Corner fitting between a spraying drone's frame and a folding rotor arm; 600 a year, wet with pesticide. Datum: the frame's middle, x outward lengthways, y sideways, z from mid-height between two deck plates 54 mm apart.

Plates: 5.5 mm holes at x 186 and 245, y 130 and 148. Box rail: 57.2 x 25.4 mm, wall 3, inner face y 140, ending at x 175 with its centreline at z 8.7, falling outward at 19°. M5 cross bolts at (x, z) 160.6, -2.2; 161.1, 17.8; 133.8, 12.3.

The arm butts at x 226, y 187, its axis 49° from x. Looking outward from there: 8 mm hinge pin 30 left, knuckle 36 high with bushes, folding 120° left until its heel, 10 from the pin, needs a stop; 6 x 40 catch pin 33 right and 10 behind, for a 9.5 mm hook; 6 x 16 switch 41 right, face 24 behind; 27.9 mm cable bush on the axis, with an M5 set screw 7 behind.

Bending: 157 N m.

The bending tips the arm about the top edge of its face, 27 mm above mid-height, so hinge pin and catch pin share about 5.8 kN. One solid piece takes this from the pins to plates and rail: 6061, milled and anodised.

It fills the 54 mm between the plates and is tapped M5 from both sides. A tongue reaches 53 mm into the rail with 0.3 mm play at each side for adhesive, and the three bolts cross it.

The 36.2 mm fork leaves lugs 8.9 mm thick, with 6 mm of metal round the pin: 2.9 kN gives 20 MPa of bearing pressure. The fork's floor, 20 mm from the arm's axis, lies 10 mm from the pin and stops the heel.

Behind the butting face stands a 14 mm wall, bored 28 mm for the cable bush and open behind for the cables. The hook has a 10.2 mm slot. The catch pin's hole is reamed to 5.98 mm for a press fit, and sunk 7 mm at each end.

CAD program (build123d, mm):

```python
"""Hinge root right."""

import math
from functools import cache
from build123d import *

def sin(angle):
    return math.sin(math.radians(angle))


def cos(angle):
    return math.cos(math.radians(angle))


def tan(angle):
    return math.tan(math.radians(angle))


SIDES = (-1, 1)
CLEAR = {3: 3.4, 4: 4.5, 5: 5.5, 6: 6.6}  # clearance holes of metric screws
DECK_TILT, RAIL_TILT, DECK_RISE = 8.5, 10.5, 69
RAIL_ANGLE = DECK_TILT + RAIL_TILT
RAIL_W, RAIL_H, RAIL_WALL, RAIL_IN = 25.4, 57.15, 3, 140
RAIL_OUT = RAIL_IN + RAIL_W
RAIL_BOLTS = [(175, -15), (169, 4), (145, -10)]  # along and up the rail at its rear end
HINGE_X = 226
HINGE_Y = 187
ARM_ANGLE = 49
HINGE_H, LUG_GAP, LUG_R, PIN_D, PIN_Y = 54, 36.2, 10, 8, 30
SHOULDER_X, TONGUE_X, TONGUE_PLAY, TONGUE_LIFT, TONGUE_LEAD = 175, 122, 0.3, 1, 1.5  # epoxy fills the play in the extruded rail
ROOT_IN, ROOT_OUT, BUTT_WALL, WINDOW_X, ROOT_R = 122, 256, 14, (197, 234), 7
ROOT_SCREWS = [(x, y) for x in (186, 245) for y in (130, 148)]
ROOT_TAP, KNUCKLE_FLOOR, KNUCKLE_ROOM, CABLE_BORE, CABLE_DEPTH = 15, 20, 17, 28, 24
CATCH, CATCH_D, CATCH_L, CATCH_SINK, HOOK_ROOM, HOOK_FLOOR = (-10, -33), 6, 40, 8, 24, -22.5
CATCH_PRESS = 0.02
SENSOR_Y = -41
SENSOR_D = 6
SENSOR_L = 16
SLOT_R = 3.3
LUG_FLAT = 21
LEVER_SLOT = 10.2
GRIP_X = -7


def bore(at, along, d, depth):
    """Cuts a flat-ended hole from a point."""
    add(Solid.make_cylinder(d / 2, depth, Plane(at, z_dir=along)), mode=Mode.SUBTRACT)


def cone(at, along, d, length, draft, mode=Mode.ADD):
    """A boss or a cored hole that narrows from its root."""
    add(Solid.make_cone(d / 2, d / 2 - length * tan(draft), length, Plane(at, z_dir=along)), mode=mode)


def outline(points):
    """A face from corners (x, y) or (x, y, radius)."""
    area = sum(a[0] * b[1] - b[0] * a[1] for a, b in zip(points, points[1:] + points[:1]))
    face = Face(Wire.make_polygon([p[:2] for p in (points if area > 0 else points[::-1])]))
    for p in (p for p in points if len(p) > 2):
        face = face.fillet_2d(p[2], [face.vertices().sort_by_distance((*p[:2], 0))[0]])
    return face


def at(frame, *point):
    return (frame * Pos(*point)).position


def way(frame, *direction):
    return (at(frame, *direction) - frame.position).normalized()


ROOT_ARM = Pos(HINGE_X, HINGE_Y) * Rot(0, 0, ARM_ANGLE)  # the arm's frame in the root's
TONGUE_Y = (RAIL_IN + RAIL_WALL + TONGUE_PLAY, RAIL_OUT - RAIL_WALL - TONGUE_PLAY)
TONGUE_BOLTS = [(u * cos(RAIL_ANGLE) + w * sin(RAIL_ANGLE), DECK_RISE - u * sin(RAIL_ANGLE) + w * cos(RAIL_ANGLE)) for u, w in RAIL_BOLTS]
RELIEF_R = 5


def on_root(x, y, *radius):
    return (*tuple(at(ROOT_ARM, x, y, 0))[:2], *radius)


def root_plan():
    lug, window = PIN_Y + LUG_R, (WINDOW_X[1] - HINGE_X + BUTT_WALL * cos(ARM_ANGLE)) / sin(ARM_ANGLE)
    with BuildSketch() as plan:
        add(outline([(TONGUE_X, TONGUE_Y[0] + TONGUE_LEAD), (TONGUE_X + TONGUE_LEAD, TONGUE_Y[0]), (SHOULDER_X, TONGUE_Y[0]), (SHOULDER_X, ROOT_IN), (WINDOW_X[0], ROOT_IN, 3), (WINDOW_X[0], 175, ROOT_R), on_root(-BUTT_WALL, 15, ROOT_R), on_root(-BUTT_WALL, -window, ROOT_R),
                     (WINDOW_X[1], ROOT_IN, 3), (ROOT_OUT, ROOT_IN, 5), on_root(0, (HINGE_X - ROOT_OUT) / sin(ARM_ANGLE), 3), on_root(0, lug), on_root(-BUTT_WALL, lug, 8), (SHOULDER_X, 175, 8), (SHOULDER_X, TONGUE_Y[1]),
                     (TONGUE_X + TONGUE_LEAD, TONGUE_Y[1]), (TONGUE_X, TONGUE_Y[1] - TONGUE_LEAD)]))
        with Locations(on_root(0, PIN_Y)):
            Circle(LUG_R)
        add(outline([on_root(*p) for p in ((0, 0), (LUG_R, 0), (LUG_R, LUG_FLAT), (0, LUG_FLAT))]), mode=Mode.SUBTRACT)
    return plan.face()


def tongue_waste():
    """Seen from the side: what lies under the tongue, which follows the rail's lower wall clear of its corners."""
    def floor(x):
        return x, DECK_RISE - x * tan(RAIL_ANGLE) - (RAIL_H / 2 - RAIL_WALL - TONGUE_LIFT) / cos(RAIL_ANGLE)

    with BuildSketch() as waste:
        add(outline([floor(TONGUE_X - 12), (TONGUE_X - 12, -HINGE_H), (SHOULDER_X, -HINGE_H), floor(SHOULDER_X)]))
        with Locations((SHOULDER_X - RELIEF_R, floor(SHOULDER_X)[1])):
            Circle(RELIEF_R)
    return waste.face()


def hook_room():
    return outline([(-80, -LEVER_SLOT / 2), (HOOK_FLOOR, -LEVER_SLOT / 2, SLOT_R), (HOOK_FLOOR, LEVER_SLOT / 2, SLOT_R), (-80, LEVER_SLOT / 2)])


def knuckle_room():
    return outline([(-KNUCKLE_ROOM, -LUG_GAP / 2, SLOT_R), (2 * LUG_R, -LUG_GAP / 2), (2 * LUG_R, LUG_GAP / 2), (-KNUCKLE_ROOM, LUG_GAP / 2, SLOT_R)])


@cache
def make_hinge_root_right():
    top, inward = HINGE_H / 2, way(ROOT_ARM, -1, 0, 0)
    with BuildPart() as root:
        extrude(root_plan(), top, both=True)
        extrude(Plane.XZ.offset(-RAIL_OUT) * tongue_waste(), RAIL_W, mode=Mode.SUBTRACT)
        extrude(ROOT_ARM * (Plane.YZ.offset(-HOOK_ROOM) * hook_room()), 2 * HOOK_ROOM, mode=Mode.SUBTRACT)
        extrude(ROOT_ARM * (Plane.XZ.offset(-KNUCKLE_FLOOR) * knuckle_room()), -HINGE_H, mode=Mode.SUBTRACT)
        bore(at(ROOT_ARM, 1, 0, 0), inward, CABLE_BORE, CABLE_DEPTH + 1)
        cone(at(ROOT_ARM, 0, 0, 0), inward, CABLE_BORE + 2, 1, 45, Mode.SUBTRACT)
        bore(at(ROOT_ARM, -HOOK_ROOM, SENSOR_Y, 0), inward, SENSOR_D + 0.1, SENSOR_L + 4)
        for place, d in ((on_root(0, PIN_Y), PIN_D), (on_root(*CATCH), CATCH_D - CATCH_PRESS)):
            bore((*place, -top), (0, 0, 1), d, HINGE_H)
        for side in SIDES:
            cone((*on_root(0, PIN_Y), side * top), (0, 0, -side), PIN_D + 1, 0.5, 45, Mode.SUBTRACT)
            bore((*on_root(*CATCH), side * top), (0, 0, -side), CATCH_SINK, top - CATCH_L / 2)
        for x, z in TONGUE_BOLTS:
            bore((x, RAIL_IN, z), (0, 1, 0), CLEAR[5], RAIL_W)
        for x, y in ROOT_SCREWS:
            for side in SIDES:
                bore((x, y, side * top), (0, 0, -side), 5, ROOT_TAP)
                bore((x, y, side * top), (0, 0, -side), 4.2, ROOT_TAP + 3)
        bore((*on_root(GRIP_X, 0), top), (0, 0, -1), 5, ROOT_TAP)
    return root.part


result = make_hinge_root_right()
```
